- Keeps the spinning shaft of a drone's lift motor from being pulled up out of its bearings by the rotor.
- It bears on the lower bearing's inner ring: 15 mm bore, 19.2 mm outside. That ring's lower face is the datum.
- The shaft's end stops 0.2 mm inside the datum and has a central M4 thread, 11 mm deep.
- Below the datum there is a space 23 mm across and 6 mm deep; everything in it must turn freely.
- Rotor thrust is up to 220 N, on top of about 3 kN that clamps the bearing stack.
- Damp air with traces of crop chemicals.
- 2,000 a year.

With the shaft's end 0.2 mm short, a flat disc drawn up by one screw presses on the bearing ring and never on the shaft. That clamps the stack and takes the thrust in one piece.

The disc is 19 mm across, so it covers the inner ring's face and stays off the seal. With 0.3 mm chamfers the contact runs from 15 to 18.4 mm, about 89 mm², and 3.2 kN gives 36 MPa.

It is 4 mm thick. A 90° countersink lets the M4 head lie flush and leaves 1.8 mm of straight hole beneath it. The whole then ends 2 mm short of the floor of the space. An M4 × 12 screw reaches 7.8 mm into the shaft, within its thread.

Stainless 303 turns well and needs no coating on the bearing face. The disc is turned and parted off, then faced on the side that bears.

The part in CadQuery (millimetres):

```python
"""Shaft retainer. Takes the thrust from the shaft into the lower bearing. Z = 0 bears on the inner ring; Z runs down, away from the shaft."""

import cadquery as cq

CLEAR = {3: 3.4, 4: 4.5, 5: 5.5, 6: 6.6}  # clearance holes, ISO 273 medium
COUNTERSINK = {3: (6.72, 1.86), 4: (8.96, 2.48)}  # ISO 10642 heads: diameter, height
RETAINER, RETAINER_D = 4, 19

retainer = (
    cq.Workplane("XY")
    .circle(RETAINER_D / 2)
    .extrude(RETAINER)
    .edges("%CIRCLE")
    .chamfer(0.3)
    .faces(">Z")
    .workplane()
    .cskHole(CLEAR[4], COUNTERSINK[4][0], 90)
)

result = retainer
```
